The air leaving a solvent waste canister passes a cup of carbon under a porous membrane. We need a cover that keeps the membrane down, shields it from splashes and carries a change timer.

Heights are measured from the cup's shoulder, along its axis.

- Goes on once, by hand, over the cup's neck: 63.6 mm across, ending at 12 mm. Its bead is 64.6 mm across at 4.3 mm and ramps back to the neck at 3.9 and 6.3 mm.
- Holds down the membrane, 61.5 mm across with its top at 12.3 mm, against 3 N of air pressure.
- Passes 0.17 l/s of air with under 10 Pa of loss, yet covers the membrane's middle 58 mm.
- Holds a push-on timer, 22 mm across and 2 mm thick, with its button uncovered.
- Stays within 80 mm diameter and 35 mm height.
- Meets solvent vapour at 5 to 60 °C; rated UL 94 V-0.
- 6,000 a year.

The cover must snap on, hold the membrane down and still let air out. Flame-rated PP withstands the vapour and stretches enough for a snap. Injection moulding forms bead, ribs and hooks in one piece.

The skirt's inner bead is 63.7 mm across, so it stretches 0.45 / 31.85 = 1.4% over the cup's bead. Six ribs inside rest on the membrane's outer edge. They touch first: 0.3 mm stays free at the cup's rim and shoulder, so neither can hold the cap off the membrane.

Six windows near the rim, each about 11.8 x 2.1 mm, give 149 mm². At 0.17 l/s the air moves at 1.1 m/s, about 0.8 Pa of dynamic pressure. They open along the mould's pull, so they need no slides. A step inside gives the sloping wall above each window a flat 0.9 mm land instead of a sharp edge.

Three hooks overlap the timer by 0.3 mm. Openings beneath them let the core form their catches; the timer covers all but a narrow slit. The V-0 rating at the 1.4 mm skirt and thinner hooks is to be tested.

CAD program (build123d, mm):

```python
"""Splash cap. Its heights start at the skirt's edge, 0.3 above the cup's shoulder.

SEAM_Z (that edge), SNAP_Z (the cup's bead) and CUP_TOP (the membrane's top) count from a level 111.5 below the edge.
"""

from build123d import *

PANELS_AT = range(30, 360, 60)
FILTER_R = 33.8
SEAM_Z = 111.5
CAP_H, CAP_SKIRT_H, CAP_TOP_R, WINDOW_W = 25, 17.5, 28.5, 11.5
WINDOW_R, LINTEL_Z, LINTEL_W = CAP_TOP_R + 1.2, 19.5, 1.1  # a step inside the cap ends the wall above each window in a flat land
CUP_NECK_R = 31.8
CUP_TOP = 123.5
SNAP_Z = 115.5
SNAP = 0.5
SNAP_RAMP = 0.4
CAP_T = 1.6
TIMER_R, TIMER_T, HOOKS, HOOK_W, HOOK_T, HOOK_CATCH = 11, 2, 3, 3, 0.8, 0.3


def turned(*profile, arc=360):
    """A profile of (radius, height) revolved about Z; a third number rounds that corner."""
    with BuildPart(mode=Mode.PRIVATE) as body:
        with BuildSketch(Plane.XZ) as section:
            Polygon(*(point[:2] for point in profile), align=None)
            for r, z, corner in (point for point in profile if len(point) == 3):
                fillet(section.vertices().sort_by_distance((r, z))[0], corner)
        revolve(axis=Axis.Z, revolution_arc=arc)
    return body.part


def panels(floor, path, angles=PANELS_AT):
    """Cutters for recessed panels: a flared vee whose tip follows a path, down to a revolved floor; both are (radius, height)."""
    with BuildPart(mode=Mode.PRIVATE) as vee:
        for (r0, z0), (r1, z1) in zip(path, path[1:]):
            with BuildSketch(Plane.XY.offset(z0)):
                Polygon((0, -r0), (-48, -r0 - 25), (48, -r0 - 25), align=None)
            slant = Vector(0, r0 - r1, z1 - z0)
            extrude(amount=slant.length, dir=slant.normalized())
    with BuildPart(mode=Mode.PRIVATE) as cutters:
        with Locations(*(Rot(0, 0, angle) for angle in angles)):
            add(vee.part)
        add(turned((0, floor[0][1]), *floor, (0, floor[-1][1])), mode=Mode.SUBTRACT)
    return cutters.part


CAP_BORE_R, CAP_CATCH = CUP_NECK_R + SNAP + 0.05, SNAP_Z - SEAM_Z
CAP_ROOM = [(CAP_BORE_R, 0), (CAP_BORE_R - SNAP, CAP_CATCH - SNAP_RAMP), (CAP_BORE_R, CAP_CATCH), (CAP_BORE_R - 0.2, CAP_SKIRT_H - 2),
            (WINDOW_R, LINTEL_Z), (WINDOW_R - LINTEL_W, LINTEL_Z), (CAP_TOP_R - 1.8, CAP_H - CAP_T), (0, CAP_H - CAP_T)]


def hook_windows():
    """Openings under the timer's hooks, through which the core forms their catches; the timer covers all but a narrow slit."""
    with BuildPart(mode=Mode.PRIVATE) as windows:
        with BuildSketch(Plane.XY.offset(CAP_H + TIMER_T + 0.15)), PolarLocations(TIMER_R - 0.5, HOOKS):
            Rectangle(1.2, HOOK_W + 0.4)
        extrude(amount=-TIMER_T - CAP_T - 1, taper=-1)
    return windows.part


catch, sill = TIMER_T + 0.15, CAP_SKIRT_H - 3
with BuildPart(mode=Mode.PRIVATE) as hook:
    with BuildSketch(Plane.XZ), Locations((TIMER_R, CAP_H)):
        Polygon((-HOOK_CATCH, 0), (HOOK_T + 0.2, 0), (HOOK_T + 0.1, catch + 1.2), (0.2, catch + 1.2), (-HOOK_CATCH, catch + 0.3), align=None)
    extrude(amount=HOOK_W / 2, both=True)
with BuildPart(mode=Mode.PRIVATE) as room:
    add(turned((0, 0), *CAP_ROOM))
    with BuildSketch(Plane.XY.offset(CUP_TOP - SEAM_Z)), PolarLocations(CAP_TOP_R, 6, 30):  # ribs that hold the membrane down
        Rectangle(9, 0.9)
    extrude(amount=CAP_H, taper=-0.6, mode=Mode.SUBTRACT)
with BuildPart(mode=Mode.PRIVATE) as windows:
    with BuildSketch(Plane.XY.offset(sill)), PolarLocations(CAP_TOP_R, 6):
        Rectangle(8, WINDOW_W)
    extrude(amount=CAP_H - sill, taper=-2)
    add(turned((WINDOW_R, sill), (CAP_TOP_R + 3, sill), (CAP_TOP_R + 3.4, CAP_H), (CAP_TOP_R + 0.8, CAP_H)), mode=Mode.INTERSECT)
with BuildPart() as cap:
    add(turned((0, 0), (FILTER_R, 0), (FILTER_R - 0.3, CAP_SKIRT_H), (CAP_TOP_R, CAP_H), (0, CAP_H)))
    with PolarLocations(0, HOOKS):
        add(hook.part)
    add(panels([(FILTER_R + 0.5, CAP_SKIRT_H + 0.2), (FILTER_R - 1.3, CAP_SKIRT_H + 0.3), (CAP_TOP_R - 1.5, CAP_H + 0.5)],
               [(25.4, CAP_SKIRT_H + 0.2), (21.2, CAP_H + 0.5)]), mode=Mode.SUBTRACT)
    add([room.part, windows.part, hook_windows()], mode=Mode.SUBTRACT)

result = cap.part
```
